- Closes a service window in the flank of a robot's carriage. Through the window a fitter reaches a guide roller to check and clean it.
- Window: 16 mm in diameter, its centre 38 mm from the end of the carriage profile and 17 mm above the flank's lower edge.
- Above it, a T-slot that must stay open begins 46 mm over the window's centre.
- A cable chain passes 6 mm off the flank. Cover and fastening must both stay clear of it.
- Load: none but a knock from a hand or a tool.
- Dry hall; it comes off a few times a year, with a hand tool.
- Quantity: 800 a year.

The chain passing 6 mm away decides the shape: it has to be a flat, thin plate. At 1.5 mm, with low button heads of 1.65 mm, it stands out 3.15 mm.

It is laser cut from 5052 sheet and needs no bend. The plate is 63 x 24 mm with 2 mm corners. One end lies flush with the carriage profile, so the window sits 6.5 mm off the plate's middle. Two 3.4 mm holes, 50 mm apart, take M3 screws. The nearer one still clears the window's edge by 8.8 mm, which leaves sound metal for its thread. The height covers the window with 4 mm to spare above and below, and stays well under the T-slot.

CAD program (CadQuery, mm):

```python
"""Side cover."""

import cadquery as cq

CLEAR = {2: 2.4, 2.5: 2.9, 3: 3.4, 4: 4.5, 5: 5.5, 6: 6.6, 8: 9, 16: 17}
LONG = 63
HIGH = 24
T = 1.5
SCREW = 25
BOTH = (1, -1)


def pair(x, y):
    return [(i * x, y) for i in BOTH]


result = (
    cq.Workplane("XY")
    .box(LONG, HIGH, T, centered=(True, True, False))
    .edges("|Z")
    .fillet(2)
    .faces(">Z")
    .workplane(origin=(0, 0, T))
    .pushPoints(pair(SCREW, 0))
    .hole(CLEAR[3])
)
```
